Please design one half of the joint between a drone's leg tube and the brace that ties two legs together. The halves meet in the plane of both tubes, and a mirrored half closes the other side.

Take the crossing of the tube axes as datum. The leg is 28 mm across. The brace is 18 mm across and leaves it at 84° to the leg's upward direction; its end stops 19 mm from the leg's axis. One M4 bolt crosses each tube, square to the plane: 10 mm up the leg, and 34 mm out along the brace.

Standing loaded puts about 25 N along the brace. Allow 250 N for a landing that slides sideways. The joint sees mud, pesticides and sun. Each aircraft has four joints, so we need 80,000 of this half a year.

A split joint goes on after the leg is bent, and its two bolts both clamp and locate the tubes. Moulding in PA6-GF30 suits 80,000 a year, and the half-round channels release straight from the mould.

The shell holds 40 mm of leg and reaches 46 mm along the brace, which leaves 27 mm of brace inside. Walls are 3 mm. Each half stops 0.3 mm short of the middle plane, so the bolts close the shells on the tubes and not on each other.

At 250 N a 4 mm bolt bears on two 3 mm walls: 250 / (4 × 6) = 10 MPa, which is low for this material. Round pads give the bolt head and nut flat seats on the curved outside. Thin gussets at the parting plane fill the corners between leg and brace, where a sideways landing would bend the joint. The end faces lean 1° for release.

CAD program (FreeCAD, mm):

```python
"""Right tee shell."""

import math
import FreeCAD as App
import Part
from FreeCAD import Vector

CAST_DRAFT, MOULD_DRAFT, BOSS_DRAFT = 2, 1, 3
CLEAR = {3: 3.4, 4: 4.5, 5: 5.5, 6: 6.6, 8: 9}  # ISO 273 medium
LEG_D = 28
LEG_SPLAY = 6.5
LEG_RAKE = 11
BRACE_D = 18
TEE_HALF = 20
TEE_REACH = 46
TEE_WALL = 3
TEE_SLIT = 0.6
BRACE_BOLT = 34
Y, Z, ORIGIN = Vector(0, 1, 0), Vector(0, 0, 1), Vector(0, 0, 0)


def tan(angle):
    return math.tan(math.radians(angle))


def drafted(corners, height, draft=MOULD_DRAFT):
    """An extrusion of a convex, anticlockwise outline that narrows by its draft from z = 0 up to height."""
    base = [Vector(x, y, 0) for x, y in corners]
    inset = height * tan(draft)
    top = []
    for a, b, c in zip(base[-1:] + base[:-1], base, base[1:] + base[:1]):
        n1 = Z.cross(b - a).normalize()
        n2 = Z.cross(c - b).normalize()
        top.append(b + (n1 + n2) * (inset / (1 + n1.dot(n2))) + Z * height)
    return Part.makeLoft([Part.makePolygon(p + p[:1]) for p in (base, top)], True, True)


def pin(at, along, d, length, draft=0):
    """A round boss or core pin, d across at its start."""
    if draft:
        return Part.makeCone(d / 2, d / 2 - length * tan(draft), length, at, along)
    return Part.makeCylinder(d / 2, length, at, along)


def leg_lean(hand):
    return Vector(hand * tan(LEG_SPLAY), tan(LEG_RAKE + CAST_DRAFT), 1).normalize()


# A brace's tee: Y up the leg, the brace in the XY plane.
lean = leg_lean(1).x
BRACE_IN_TEE = Vector(math.sqrt(1 - lean ** 2), lean, 0)

TEE_LEG, TEE_BRACE = LEG_D + 2 * TEE_WALL, BRACE_D + 2 * TEE_WALL
# Upper ends of the bolt bores, which run down along -Z
TEE_BORES = [
    Y * (TEE_HALF / 2) + Z * ((TEE_LEG + 0.6) / 2),
    BRACE_IN_TEE * BRACE_BOLT + Z * ((TEE_BRACE + 0.6) / 2),
]


def make_right_tee_shell():
    """Two shells are bolted together through leg and brace."""
    tip, root = BRACE_IN_TEE * (TEE_REACH - 4), TEE_HALF - 1
    shell = pin(Y * TEE_HALF, -Y, TEE_LEG, 2 * TEE_HALF)
    gussets = drafted([(12, -root), (19, -root), (tip.x, tip.y - 11), (tip.x, tip.y + 11), (19, root), (12, root)], 2.5, draft=BOSS_DRAFT)
    bosses = [pin(at, -Z, 9, 3, -BOSS_DRAFT) for at in TEE_BORES]
    shell = shell.multiFuse([pin(ORIGIN, BRACE_IN_TEE, TEE_BRACE, TEE_REACH), gussets] + bosses)

    cores = [
        pin(Y * TEE_REACH, -Y, LEG_D + 0.04, 2 * TEE_REACH),
        pin(ORIGIN, BRACE_IN_TEE, BRACE_D + 0.04, 2 * TEE_REACH),
    ]
    cores += [pin(at, -Z, CLEAR[4] + 0.1, 5, MOULD_DRAFT) for at in TEE_BORES]
    for core in cores:
        shell = shell.cut(core)

    # Half of the slit between the shells
    shell = shell.cut(Part.makeBox(200, 200, 50, Vector(-100, -100, TEE_SLIT / 2 - 50)))
    # Drafted ends
    for out, reach in ((Y, TEE_HALF), (-Y, TEE_HALF), (BRACE_IN_TEE, TEE_REACH)):
        shell = shell.cut(Part.makeCylinder(80, 10, out * reach, out + Z * tan(MOULD_DRAFT)))
    return shell.removeSplitter()


result = make_right_tee_shell()
Part.show(result)
```
